The rear end of a spindle is closed by an air cylinder that releases the cutter at 5 to 6 bar. Distances run rearward in mm from its joint with the housing, which is 49 mm across and has six M3 threads, 7.5 deep, on a 41 mm circle. A 34.85 mm liner fills 0 to 24, its middle turned down to 34 mm, and a dividing plate of the same outside fills 24 to 27 and presses rearward with 435 N. Behind it a 31.85 mm piston rests with its rear face at 36, its seal between 32.75 and 34.75, and moves 1.3 forward. The rooms ahead of this piston and round the liner must breathe. Air comes through an M5 fitting with a 3.5 mm stud. The outside may be 55 mm in diameter. Annual quantity: 1,000.

Pressure is mild, so room for the screws sets the shape. At 6 bar the end wall takes 483 N and the plate 435 N. Six M3 screws share this at 153 N each, through 3.4 mm holes with sunk heads. A 49 mm outside matches the housing and leaves 1 mm of metal beside the heads, less at the chamfered rear edge.

The part is turned from 6061-T6 and anodised. A 35 mm bore takes liner and plate, and its step at 27 mm backs the plate. The piston runs in 32 mm. Ahead of it the bore is 32.6 mm wide up to 29.5 mm, so the seal never crosses the edge of the 1 mm vent there. Two more vents serve the space round the liner.

The end wall is 5.4 mm thick at the M5 thread. A shallow 25 mm recess lets air spread behind the resting piston.

The part in CadQuery (millimetres):

```python
"""Cylinder. Stations count rearward from the shaft's nose, with the housing joint at 150; the solid's own z = 0 lies on that joint."""

import cadquery as cq

Z_CYLINDER = 150
Z_END = 192
HOUSING_D = 49
EDGE = 0.3
M5 = (5, 0.8)
BORE = 32
LINER_D = 35
Z_PLATE_END = 177
Z_FLOOR = 186
TIES = 6
TIE_CIRCLE = 41
TIE_START = 30
TIE_HOLE = 3.4
TIE_BORE = 6
TIE_SINK = 3.2
VENTS, VENT_D = [(161, -75), (178.3, -75), (169.5, 5)], 1  # station, angle
Z_VENT_RELIEF = 179.5  # the bore is wider up to here, so that no seal crosses a vent's edge

# Points (diameter, station) of the turned outlines
CYLINDER_OUT = [
    (HOUSING_D - 2 * 0.4, Z_CYLINDER),
    (HOUSING_D, Z_CYLINDER + 0.4),
    (HOUSING_D, Z_END - 0.8),
    (HOUSING_D - 2 * 0.8, Z_END),
]
CYLINDER_IN = [
    (LINER_D + 2 * EDGE, Z_CYLINDER),
    (LINER_D, Z_CYLINDER + EDGE),
    (LINER_D, Z_PLATE_END),
    (BORE + 0.6, Z_PLATE_END),
    (BORE + 0.6, Z_VENT_RELIEF),
    (BORE, Z_VENT_RELIEF + 1),
    (BORE, Z_FLOOR),
    (25, Z_FLOOR),
    (25, Z_FLOOR + 0.6),
    (M5[0], Z_FLOOR + 0.6),
    (M5[0], Z_END),
]

cylinder = (
    cq.Workplane("XZ")
    .polyline([(d / 2, z - Z_CYLINDER) for d, z in CYLINDER_OUT + CYLINDER_IN[::-1]])
    .close()
    .revolve(360, (0, 0), (0, 1))
    .faces(">Z")
    .workplane(origin=(0, 0, 0))
    .polarArray(TIE_CIRCLE / 2, TIE_START, 360, TIES)
    .cboreHole(TIE_HOLE, TIE_BORE, TIE_SINK)
)

for z, angle in VENTS:
    vent = (
        cq.Workplane("YZ", origin=(0, 0, z - Z_CYLINDER))
        .circle(VENT_D / 2)
        .extrude(HOUSING_D)
        .rotate((0, 0, 0), (0, 0, 1), angle)
    )
    cylinder = cylinder.cut(vent)

result = cylinder
```
